If our stacker tips toward its forks, the ends of its two legs land on the floor and catch it. Each leg end is a pair of upright bars, 89.2 mm apart, running 322 mm past the load wheel's axle. Please design the piece that ties each pair together beyond the wheel.

Taking the axle as datum: the wheel's radius is 40 mm. The bars' lower edge is 24 mm below the axle as far as 58 mm out, then rises to 8 mm below at the end. Their upper edge is 32 mm above as far as 202 mm out, then falls to 12 mm above. Stay inside that outline.

A leg may land with 8.7 kN on one bar only, and half of that should reach the other. Quantity: 800 a year.

Half the landing load, 4.4 kN, has to cross an 89.2 mm gap. With both edges welded, the plate bends by 4.4 x 89.2/2 = 196 N m at each edge. A plate 244 mm long and 9.53 thick has 3690 mm³ there, so it sees 53 MPa, and S235 is ample.

A flat plate also suits the room, since the bars taper to 20 mm high at their ends and a deeper section would stick out. It starts 58 mm from the axle, 18 mm clear of the tyre, and stops 20 mm short of the bars' ends. It is a plain laser-cut rectangle, as wide as the gap.

The model, in CadQuery:

```python
"""Leg toe. The origin is the middle of its edge next to the wheel, on its underside: 58 beyond the axle and 2 below it. y runs to the leg's end, z up."""

import cadquery as cq

T10 = 9.53
STEER_Y, WHEELBASE = 187, 991
AXLE_Y = STEER_Y + WHEELBASE
LEG_GAP = 89.2
LEG_END = 1500
WHEEL_ROOM = 58

result = cq.Workplane("XY").box(
    LEG_GAP, LEG_END - AXLE_Y - WHEEL_ROOM - 20, T10, centered=(True, False, False)
)
```
